A rock breaker's pedestal is bolted down on a foundation. This part is the raised seat between the two, and takes the bolts.

- Below: a flat steel ring 25 mm thick, 1060 outside and 660 inside, held by anchors on a 990 circle. The anchors' washers reach in to a diameter of 946.
- Above: the pedestal's flange, 920 outside, 660 inside and 45 thick, with 36 clearance holes for M20 x 75 bolts on an 850 circle.
- All sizes are from the pedestal's axis.
- Load: a tipping moment of 216 kN m from any side, the most that the boom's cylinders can lift with, and shocks.
- The upper face must be flat once everything is welded.
- The pedestal must come off again with the foundation left in place.
- Outdoors, wet and dusty.
- 30 a year.

The most loaded bolt sees 4 x 216 / (36 x 0.85) = 28 kN, which is easy for M20. What matters is thread depth and a flat face. I flame cut a ring from S355 plate, 900 outside and 780 inside, and weld it to the foundation ring. At 900 it leaves 23 mm to the anchors' washers for the weld.

The bolts reach 30 mm below the flange, so the 36 threads are 36 deep. The finished thickness of 55 leaves 19 under them. Welding pulls the ring out of flat, so the final facing and the tapping come afterwards. Every other hole runs on through the ring at 8 mm, for screws that hold the ring while it is first faced, before welding.

The part in CadQuery (millimetres):

```python
"""Seat ring."""

import cadquery as cq

SEAT_D, SEAT_BORE, SEAT_T, SEAT_M, SEAT_DEPTH = 900, 780, 55, 20, 36
BASE_PCD = 850
BASE_BOLTS = 36
PILOT_D = 8

result = (
    cq.Workplane("XY")
    .circle(SEAT_D / 2)
    .circle(SEAT_BORE / 2)
    .extrude(SEAT_T)
    .faces(">Z")
    .workplane(origin=(0, 0, SEAT_T))
    .tag("top")
    .polarArray(BASE_PCD / 2, 0, 360, BASE_BOLTS)
    .hole(SEAT_M, SEAT_DEPTH)
    .workplaneFromTagged("top")
    .polarArray(BASE_PCD / 2, 0, 360, BASE_BOLTS // 2)
    .hole(PILOT_D)  # every other hole runs on, for the screws that hold it while it is faced
)
```
